Three leaf springs with soft layers between them are joined at the forefoot of a prosthetic foot. Your part runs through all three, keeps them in line and carries the shear between them.

Measure along its axis from the flat seat under the lowest leaf, which is 12.4 mm across. The holes are reamed to 8 mm. On the top leaf, 16.5 mm up, lies a washer 1 mm thick with a 5.3 mm bore, under an M5 x 10 button-head screw that is tightened to 4 N m. That tension must not pass through the soft layers, which are 4.5 mm thick above the lowest leaf and 1.8 mm below the top one. The lowest leaf itself is 3.3 mm thick at the seat. Below the seat there is 1 mm of room, and the part must be held from that side while the screw is turned.

Take 2,240 N across it, half of the forefoot's test load. It works in sweat and rain. Two per foot makes 4,000 a year.

The screw needs a hard column to pull against, so the sleeve is exactly as long as the stack, 16.5 mm, and the washer is clamped on its tip. The soft layers then carry none of the tension.

It is turned from 316 stainless bar for the wet. At 7.95 mm it has 0.05 mm of play in the reamed holes, which is close enough to locate the leaves and share the shear. Round the M5 thread 30 mm² of steel remain, so 2,240 N gives 75 MPa of shear. Across the 4.5 mm soft layer the sleeve also bends. With play in a hole only 3.3 mm deep, the lowest leaf can't be relied on to hold it upright, so the two upper leaves must. From the middle of the lowest leaf the load then has a lever of 4.5 + 3.3 / 2 = 6.15 mm. That gives 2,240 x 6.15 = 13,800 N mm, which on a section modulus of 41.6 mm³ is 331 MPa. Together that makes √(331² + 3 x 75²) = 356 MPa. Annealed 316 yields at 205 MPa or so and would bend, so the bar must be cold-drawn, with a yield of at least 450 MPa.

A flange 12 mm across and 0.8 mm thick bears under the lowest leaf and stays inside the 1 mm of room. No hexagon head would fit there, so a 4 mm key goes into a socket 3 mm deep from the flange side. The thread is 11 mm deep, and the screw enters 9 mm, so it never bottoms. A 4 mm hole runs right through.

CAD program (CadQuery, mm):

```python
"""Sleeve."""

import math

import cadquery as cq

EASE = 0.3
SCREW_M = 5
SLEEVE_L = 16.5  # through all three leaves: the washer is clamped on its tip, not on the pads
SLEEVE_D = 7.95
FLANGE_D, FLANGE_T = 12, 0.8
SLEEVE_KEY, SLEEVE_SOCKET, SLEEVE_PILOT = 4.05, 3, 4
SLEEVE_CORE, SLEEVE_CORE_L, SLEEVE_THREAD_L = 4.2, 13, 11


def sleeve_outline():
    """From the tip down to the flange's outer face: (radius, z)."""
    return [(SLEEVE_D / 2 - EASE, SLEEVE_L), (SLEEVE_D / 2, SLEEVE_L - EASE), (SLEEVE_D / 2, 0), (FLANGE_D / 2, 0), (FLANGE_D / 2, -FLANGE_T)]


socket = (
    cq.Workplane("XY", origin=(0, 0, -FLANGE_T))
    .polygon(6, SLEEVE_KEY / math.cos(math.pi / 6))
    .extrude(SLEEVE_SOCKET)
)

sleeve = (
    cq.Workplane("XZ")
    .polyline([(SLEEVE_PILOT / 2, SLEEVE_L), *sleeve_outline(), (SLEEVE_PILOT / 2, -FLANGE_T)])
    .close()
    .revolve(360, (0, 0), (0, 1))
    .faces(">Z")
    .workplane(origin=(0, 0, SLEEVE_L))
    .hole(SLEEVE_CORE, SLEEVE_CORE_L)
    .faces(">Z")
    .workplane(origin=(0, 0, SLEEVE_L))
    .hole(SCREW_M, SLEEVE_THREAD_L)
    .cut(socket)
)

result = sleeve
```
